- What the thumb presses to free a syringe pump's slide from its drive.
- Datum: the front face of the slide, where a 12 mm bore opens.
- Inside the bore is a sprung brass bar. Its flat end lies 2 mm behind the face and carries an M5 stud, 7.5 mm long, pointing out.
- Button and bar move inwards together by 2.5 mm and spring back. The thumb must still find the button when it is fully in.
- Force: about 13 N at the end of the stroke, often off-centre, with gloves.
- Wiped daily with 70% ethanol; no coating that wears off.
- 800 a year.

The button slides into the bore, so it is a plain cylinder of 11.95 mm, 0.05 mm smaller than the bore. Its flat end seats on the bar across the full width, so an off-centre push doesn't bend the stud.

It is 12 mm long: 2 mm lie in the bore, 10 mm stand out at rest and 7.5 mm when pressed.

The M5 thread is 8.8 mm deep for a 7.5 mm stud, so the button seats on the bar's flat end and not on the tip of the stud. The tap drill goes 10.2 mm deep at its full diameter, and its 118° point 1.3 mm further. The front stays closed, 1.8 mm thick at the hole's edge and 0.5 mm at the middle. A 0.6 mm chamfer takes the sharp edge off for the thumb.

Stainless 303 turns easily and needs no coating. It is turned from bar and passivated.

CAD program (CadQuery, mm):

```python
"""Button. z = 0 is the flat end that seats on the bar, 2 mm behind the slide's front face; the thumb's end points to -z."""

import cadquery as cq

PITCH = {3: 0.5, 4: 0.7, 5: 0.8, 6: 1, 8: 1}
PLAY = 0.05
NUT_D = 12
STUD_D = 5
BUTTON_TAP = 8.8
BUTTON_DRILL = 10.2
BUTTON_L = 12

button = (
    cq.Workplane("XY")
    .circle((NUT_D - PLAY) / 2)
    .extrude(-BUTTON_L)
    .faces("<Z")
    .edges()
    .chamfer(0.6)
    .faces(">Z")
    .workplane()
    .hole(STUD_D, BUTTON_TAP)
    .faces(">Z")
    .workplane()
    .hole(STUD_D - PITCH[STUD_D], BUTTON_DRILL)
)

result = button
```
